Last gear of a toy's drive. It turns a 3 mm hexagon steel shaft that is pushed through only after the gear case has been closed, so the gear must wait in line until then and let the shaft slide in.

Heights are along the shaft from a stop in one case half. The stop is half a tube round the shaft, 4.6 mm inside and 7 mm outside.
- Driving pinion: 10 teeth, module 0.6, 20 degrees, shifted out by 0.35 module, axis 11.96 mm away, teeth from -0.2 to 6.8 mm. Below them stands a plain drum, 7.8 mm across. The reduction is 3 to 1.
- Other case half: a round nest on the shaft's axis, 6.6 mm inside and 9 mm outside, with its mouth at 5.6 mm and its floor at 9.9 mm.

There is no clutch, so a stall puts 0.52 N m on this gear. Otherwise it turns at up to 26 rpm, greased. We make 20,000 kits a year with one in each.

The stall settles the teeth. With 30 teeth of module 0.6 the pitch radius is 9 mm, and 0.52 N m gives 57 N. The gear is 7 mm wide, of which 6.6 mm meets the pinion. With a form factor near 0.3 the stress is about 48 MPa, against roughly 65 MPa yield for acetal.

To wait for the shaft, a 6.2 mm hub stands in the 6.6 mm nest with 0.2 mm of play all round. The nest's wall reaches in past the gear's face, so a ring is sunk between hub and teeth to take it. A like ring on the back leaves a 2 mm web in the middle, where the mould is gated.

The hexagon bore is 3.04 mm across flats and has no gripping ribs, so the shaft slides. The gear is 9.5 mm long over its hub, with 8 mm of straight bore to spread the torque. Between stop and nest floor it has 0.4 mm of end play.

CAD program (CadQuery, mm):

```python
"""Output gear. Its hexagon bore slides on the shaft. The case holds it endwise, and its hub stands in the nest until the shaft comes.
z = 0 is the gear's back, which meets the stop; +z points to the nest."""

import math
import cadquery as cq

LEAST_DRAFT = 0.6  # on faces that bear
LEAST_SLOPE = math.tan(math.radians(LEAST_DRAFT))
LEAD_IN = 0.3
BORE_LEAD_IN = 0.2


def polar(radius, angle):
    return radius * math.cos(math.radians(angle)), radius * math.sin(math.radians(angle))


HEX_SOCKET = 3.04
HEX_LAND = 8  # the straight length of a through socket
PRESSURE_ANGLE, SHIFT, DEDENDUM, BACKLASH, TIP_RELIEF = 20, 0.35, 1.25, 0.08, 0.04
SMALL_TEETH = 12
LARGE_TEETH = 36
LAST_MODULE = 0.6
OUTPUT_TEETH = 30
OUTPUT_W = 7
OUTPUT_WEB, OUTPUT_RIM_R, OUTPUT_HUB_D, OUTPUT_HUB_L = 2, 6.2, 6.2, 9.5


def cone(bottom, top, height, z=0):
    """A round frustum from z up, with its radii at the bottom and the top."""
    return cq.Workplane(obj=cq.Solid.makeCone(bottom, top, height, pnt=cq.Vector(0, 0, z)))


def hex_socket(depth):
    """The core of a shaft's socket from z = 0 up; each open end has draft and a lead-in.
    The flats carry the torque. This gear has no grips, so that it slides."""
    entry = (depth - HEX_LAND) / 2
    mouth = HEX_SOCKET / math.sqrt(3) + LEAD_IN
    corners = 2 * HEX_SOCKET / math.sqrt(3)  # across the corners
    wide = 2 * (HEX_SOCKET + 2 * LEAST_SLOPE * entry) / math.sqrt(3)
    lead = 2 * LEAD_IN + 0.1
    return (
        cq.Workplane("XY")
        .polygon(6, wide)
        .workplane(offset=entry)
        .polygon(6, corners)
        .workplane(offset=HEX_LAND)
        .polygon(6, corners)
        .workplane(offset=entry)
        .polygon(6, wide)
        .loft(ruled=True)
        .union(cone(mouth, mouth - lead, lead))
        .union(cone(mouth - lead, mouth, lead, depth - lead))
    )


def tip_radius(teeth, module):
    return module * (teeth / 2 + 1 + (SHIFT if teeth <= SMALL_TEETH else -SHIFT)) - TIP_RELIEF * (teeth < LARGE_TEETH)


def gear_outline(teeth, module):
    """An involute gear with a tooth on +x. Pinions are shifted out, and wheels in by as much."""
    shift = SHIFT if teeth <= SMALL_TEETH else -SHIFT
    alpha, pitch = math.radians(PRESSURE_ANGLE), module * teeth / 2
    base, tip, root = pitch * math.cos(alpha), tip_radius(teeth, module), pitch + module * (shift - DEDENDUM)
    thick = module * (math.pi / 2 + 2 * shift * math.tan(alpha)) - BACKLASH / 2

    def flank(r):
        phi = math.acos(min(base / r, 1))
        return math.degrees(thick / 2 / pitch + math.tan(alpha) - alpha - math.tan(phi) + phi)

    low = max(base, root + 0.1)
    middle = 0.6 * low + 0.4 * tip
    sketch = cq.Workplane("XY").moveTo(*polar(low, -flank(low)))
    for k in range(teeth):
        a, b = k * 360 / teeth, (k + 1) * 360 / teeth
        sketch = (
            sketch.threePointArc(polar(middle, a - flank(middle)), polar(tip, a - flank(tip)))
            .lineTo(*polar(tip, a + flank(tip)))
            .threePointArc(polar(middle, a + flank(middle)), polar(low, a + flank(low)))
            .threePointArc(polar(root, (a + b) / 2), polar(low, b - flank(low)))
        )
    return sketch.close()


def ring_recess(inner, outer, z, depth):
    """A drafted ring sunk into the face at z: upward, or downward if the depth is negative."""
    return (
        cq.Workplane("XZ")
        .polyline([(inner, z), (outer, z), (outer - 0.1, z + depth), (inner + 0.1, z + depth)])
        .close()
        .revolve(360, (0, 0, 0), (0, 1, 0))
    )


hub, deep = OUTPUT_HUB_D / 2, (OUTPUT_W - OUTPUT_WEB) / 2
hub_height = OUTPUT_HUB_L - OUTPUT_W + deep

result = (
    gear_outline(OUTPUT_TEETH, LAST_MODULE)
    .extrude(OUTPUT_W)
    .cut(ring_recess(hub, OUTPUT_RIM_R, 0, deep))
    .cut(cone(OUTPUT_RIM_R - 0.1, OUTPUT_RIM_R, deep, OUTPUT_W - deep))
    .union(cone(hub + LEAST_SLOPE * hub_height, hub, hub_height, OUTPUT_W - deep))
    .faces(">Z")
    .edges()
    .chamfer(BORE_LEAD_IN)
    .cut(hex_socket(OUTPUT_HUB_L))
)
```
